The beam closes one end of a moving aluminium frame. The frame warms and grows 0.1 mm toward it, but its rail blocks can't follow. Datum: middle of the inner face's lower edge, y outward, mm.

- Rail blocks: tops z 80, centres x ±185, y 60; M4, 26 square.
- Motor sink: feet on z 94 at x 0, ±214; M5 at y 47, 71; thrust 735 N along x.
- Beds, inner face: M5 at x ±172, z 12 and 34; x ±198, z 7. Dowels 5 at x ±157, ±211, z 7.
- Walls at x ±228: M4 at y -6, z 61, 115.
- Flanges on z 135: M4 at y 31, |x| 126 to 222 by 16; |x| 118, y 7, 19; |x| 178, y -5, 7, 19.
- Buffers M20 x 1.5: x ±156, z 97, 2.5 kN each.
- Read head, outer face: M3 at x ±9, z 22.
- X buffers: strike the ends, x ±238, at y 15, z 63, 4.3 kN each.
- Transport screw: M8 in the end at x 238, y 15, z 13.
- Lifting bar on z 143: M4 at x ±95, y 19; M6 at x 0, y 8, 30.
- Carriage's cable bridge: comes 10 mm past the inner face as the M20 buffers give, |x| up to 138, z 61 to 96.
- 25 yearly.

The beam must give in y and stay stiff in x and z. A thin upright leaf does just that, so the saddles for blocks and sink hang on leaves in the outer face, 1.2 mm thick. The sink is one stiff piece on three feet, so the middle foot needs a leaf too. The free widths are 32, 24 and 32 mm.

The shortest free length, above a saddle, is 16 mm. At 0.1 mm it sees 3 × 69,000 × 1.2 × 0.1 / 16² = 97 MPa, well below the alloy's yield of about 276 MPa. The thrust adds only 735 / (2 × 88 × 1.2) = 3.5 MPa of shear.

Beam and saddles are milled from one block of 6061, so no joint can slip. The 2 mm slits that free the leaves come last, by spark erosion, which puts no force on them. Two large windows lighten the 38 mm thick body.

The model, in build123d:

```python
"""Flexure beam. The front end beam: its saddles hang on upright leaves, which give 0.1 in y as the warm gantry grows."""

from build123d import *

UP = (0, 0, 1)
DOWN = (0, 0, -1)
EAST = (1, 0, 0)
REAR = (0, 1, 0)
FRONT = (0, -1, 0)
CUT = Mode.SUBTRACT


def both(*values):
    return [side * v for v in values for side in (-1, 1)]


def row(count, pitch, middle=0):
    return [middle + (k - (count - 1) / 2) * pitch for k in range(count)]


def grid(*axes):
    xs, ys, zs = (a if isinstance(a, (list, tuple)) else [a] for a in axes)
    return [(x, y, z) for x in xs for y in ys for z in zs]


def level(points, z):
    return [(p[0], p[1], z) for p in points]


def spread(places, points, z):
    """The points of one unit at each of its places, at height z."""
    return level([tuple((place * Pos(*p)).position) for place in places for p in points], z)


PITCH = {3: 0.5, 4: 0.7, 5: 0.8, 6: 1, 8: 1.25, 10: 1.5, 12: 1.75, 16: 2, 20: 1.5, 24: 1.5, 25: 1.5}
CLEAR = {3: 3.4, 4: 4.5, 5: 5.5, 6: 6.6, 8: 9, 10: 11, 12: 13.5, 16: 17.5}
COUNTERBORE = {3: 6, 4: 8, 5: 10, 6: 11, 8: 15, 10: 18}
FOOT_T = 20
LEVELLER_H = 43
LEG_H = 505
LEG_Z = FOOT_T + LEVELLER_H
PLATE_T = 20
STAND_TOP_Z = LEG_Z + LEG_H
BASE_Z = STAND_TOP_Z + PLATE_T
DECK_Z, DECK_GAP = BASE_Z + PLATE_T, 126
CARRIER_Z = DECK_Z + DECK_GAP
GRANITE_Z = CARRIER_Z + PLATE_T
GRANITE_H = 170
GRANITE_TOP = GRANITE_Z + GRANITE_H
BEAM_H = 104
BLOCK_H = 24
BLOCK_SCREWS = grid(both(13), both(13), BLOCK_H)
X_RAIL_Y = 370
X_RAIL_Z = GRANITE_TOP + BEAM_H
X_BLOCK_X = 185
SCALE_Z = 994
TOWER_Y = 325
GANTRY_X, GANTRY_Z, GANTRY_H, FLANGE_T, TRUSS_T = 238, 972, 143, 8, 10
UNDER_FLANGE = GANTRY_H - FLANGE_T
WINDOW_Y = 310
END_T = 38
CROWN_X = 112
CORBEL_X, CORBEL_W, CORBEL_H = 178, 12, 15  # on an end beam, under the innermost screw of the flange
TRUSS_TOP_SCREWS = grid(row(7, 16, 174), 341, 0) + grid(118, (317, 329), 0) + grid(CORBEL_X, row(3, 12, 317), 0)  # at each corner
TRUSS_END_SCREWS = grid(0, both(304), (61, 115))
BED_X = GANTRY_X - TRUSS_T
Y_RAIL_X = 172
BED_END_SCREWS = [(Y_RAIL_X, 12), (Y_RAIL_X, 34), (198, 7)]  # x, z
BED_DOWELS, BED_DOWEL_D, BED_DOWEL_L = [(157, 7), (211, 7)], 5, 20  # x, z
SADDLE_Z, SADDLE_T, SADDLE_X, SADDLE_Y, MID_SADDLE_W, SADDLE_SUNK = X_RAIL_Z + BLOCK_H, 14, 166, 389, 24, 7
END_WINDOW, END_WINDOW_X, END_WINDOW_Z, BED_SUNK = (118, 106, 14), 75, 67, 8
OVERRUN_W, OVERRUN_DEPTH = 282, 12  # the cable bridge runs into this recess as the Y buffers give
CHEEK_W, CHEEK_L, CHEEK_Z = 14, 12, 45  # the truss's wall is screwed to it
LIFTING_BAR_X, LIFTING_BAR_PITCH = 95, 22
SINK_Y = 349
SINK_PADS = row(3, 214)
SINK_SCREW_Y = (8, 32)
END_POCKET_X, END_POCKET_Z, END_POCKET_H, END_POCKET_R = 192, 85, 66, 8
LEAF_T = 1.2
SLIT = 2
SLIT_REACH = 48
LEAVES = [(-END_POCKET_X, 36), (0, 28), (END_POCKET_X, 36)]  # middle and width of the pocket behind each
X_READER_SCREWS = grid(both(9), END_T, SCALE_Z - GANTRY_Z)
Y_BUFFER_X = 156
Y_BUFFER_Z = 1069
Y_BUFFER_HOLES = grid(both(Y_BUFFER_X), 0, Y_BUFFER_Z - GANTRY_Z)
X_TRANSPORT = (GANTRY_X, TOWER_Y - WINDOW_Y, 13)
SLIP = 0.02
OVERDRILL = 2


def facing(point, way):
    return Plane(origin=point, z_dir=way).location


def block(x, y, z, mode=Mode.ADD):
    with Locations((sum(x) / 2, sum(y) / 2, sum(z) / 2)):
        Box(abs(x[1] - x[0]), abs(y[1] - y[0]), abs(z[1] - z[0]), mode=mode)


def bosses(points, way, d, length, mode=Mode.ADD):
    with Locations(*[facing(p, way) for p in points]):
        Cylinder(d / 2, length, align=(Align.CENTER, Align.CENTER, Align.MIN), mode=mode)


def holes(points, way, d, depth):
    bosses(points, way, d, depth, CUT)


def tapped(points, way, m, depth):
    """Blind threads, drilled three pitches deeper."""
    holes(points, way, m, depth)
    holes(points, way, m - PITCH[m], depth + 3 * PITCH[m])


def cleared(points, way, m, depth, sunk=0):
    """Clearance holes, counterbored by sunk."""
    holes(points, way, CLEAR[m], depth)
    if sunk:
        holes(points, way, COUNTERBORE[m], sunk)


def reamed(points, way, d, depth):
    """Blind holes for dowels, drilled a little deeper."""
    holes(points, way, d, depth)
    holes(points, way, round(d - 0.2, 1), depth + OVERDRILL)


def outline(*corners):
    """A sketch through (u, v) or (u, v, radius)."""
    turn = sum(a[0] * b[1] - b[0] * a[1] for a, b in zip(corners, corners[1:] + corners[:1]))
    with BuildSketch() as s:
        Polygon(*[c[:2] for c in corners][::1 if turn > 0 else -1], align=None)
        for u, v, r in (c for c in corners if len(c) == 3):
            fillet(s.vertices().sort_by_distance((u, v, 0))[0], r)
    return s.sketch


def rounded(w, h, r, *middles):
    with BuildSketch() as s:
        with Locations(*(middles or [(0, 0)])):
            RectangleRounded(w, h, r)
    return s.sketch


def mirrored(*corners):
    """The corners of one half, and their images across the v axis."""
    return (*corners, *[(-c[0], *c[1:]) for c in corners[::-1]])


def prism(sketch, axis, start, end, mode=Mode.ADD):
    """Extrudes along x (sketch in y, z), y (x, z) or z (x, y)."""
    plane, way = {"x": (Plane.YZ, EAST), "y": (Plane.XZ, REAR), "z": (Plane.XY, UP)}[axis]
    extrude(Pos(Vector(way) * start) * (plane * sketch), amount=end - start, dir=way, mode=mode)


def end_beam_body(pockets, wall, west):
    """west: the sign of its end that points to -x in the gantry."""
    saddle, reach = (SADDLE_Z - GANTRY_Z, SADDLE_Z - GANTRY_Z + SADDLE_T), SADDLE_Y - WINDOW_Y
    lifting = grid(0, row(2, LIFTING_BAR_PITCH, END_T / 2), GANTRY_H)
    prism(outline(*mirrored((GANTRY_X, 0), (GANTRY_X, UNDER_FLANGE), (CROWN_X, UNDER_FLANGE), (CROWN_X, GANTRY_H))), "y", 0, END_T)
    block(both(MID_SADDLE_W / 2), (END_T, reach), saddle)
    for s in (-1, 1):
        block((s * SADDLE_X, s * GANTRY_X), (END_T, reach), saddle)
        block((s * (BED_X - CHEEK_W), s * BED_X), (-CHEEK_L, 0), (CHEEK_Z, UNDER_FLANGE))
        block(row(2, CORBEL_W, s * CORBEL_X), (-CHEEK_L, 0), (UNDER_FLANGE - CORBEL_H, UNDER_FLANGE))
        tapped([(s * BED_X, y - WINDOW_Y, z) for _, y, z in TRUSS_END_SCREWS if y > 0], (-s, 0, 0), 4, 8)
        tapped([(s * x, y - WINDOW_Y, UNDER_FLANGE) for x, y, _ in TRUSS_TOP_SCREWS], DOWN, 4, 10)
        cleared([(s * x, END_T, z) for x, z in BED_END_SCREWS], FRONT, 5, END_T, BED_SUNK)
        reamed([(s * x, 0, z) for x, z in BED_DOWELS], REAR, BED_DOWEL_D + SLIP, BED_DOWEL_L / 2 + 1)
    prism(rounded(*END_WINDOW, *[(x, END_WINDOW_Z) for x in both(END_WINDOW_X)]), "y", 0, END_T, CUT)
    prism(rounded(OVERRUN_W, *END_WINDOW[1:], (0, END_WINDOW_Z)), "y", 0, OVERRUN_DEPTH, CUT)
    for x, w in pockets:
        prism(rounded(w, END_POCKET_H, END_POCKET_R, (x, END_POCKET_Z)), "y", 0, END_T - wall, CUT)
    cleared(spread([Pos(x, X_RAIL_Y - WINDOW_Y) for x in both(X_BLOCK_X)], BLOCK_SCREWS, saddle[1]), DOWN, 4, SADDLE_T, SADDLE_SUNK)
    tapped(grid(SINK_PADS, [SINK_Y - WINDOW_Y + y for y in SINK_SCREW_Y], saddle[1]), DOWN, 5, SADDLE_T)
    holes(Y_BUFFER_HOLES, REAR, 20, END_T)
    tapped(grid(both(LIFTING_BAR_X), END_T / 2, GANTRY_H), DOWN, 4, 10)  # these two and the two M6 below take the lifting bar
    holes(lifting, DOWN, COUNTERBORE[5], 2)
    tapped(lifting, DOWN, 6, 14)
    cleared(X_READER_SCREWS, FRONT, 3, END_T)
    tapped([(west * X_TRANSPORT[0], *X_TRANSPORT[1:])], (-west, 0, 0), 8, 20)


def flexure_slits():
    """Spans in x, y and z of the slits beside each leaf, and of those between the beam and its saddles."""
    beside = [(sorted((x + s * w / 2, x + s * (w / 2 - SLIT))), (END_T - LEAF_T, END_T + SLIT / 2), row(2, END_POCKET_H - 2 * END_POCKET_R, END_POCKET_Z)) for x, w in LEAVES for s in (-1, 1)]
    behind = [(sorted((x + s * (w / 2 - SLIT), x + s * SLIT_REACH)), (END_T, END_T + SLIT), (0, GANTRY_H)) for x, w in LEAVES[::2] for s in (-1, 1)]
    return beside, behind


slit = True

with BuildPart() as p:
    end_beam_body(LEAVES, LEAF_T, 1)
    for spans in sum(flexure_slits(), []) if slit else []:
        block(*spans, CUT)

result = p.part
```
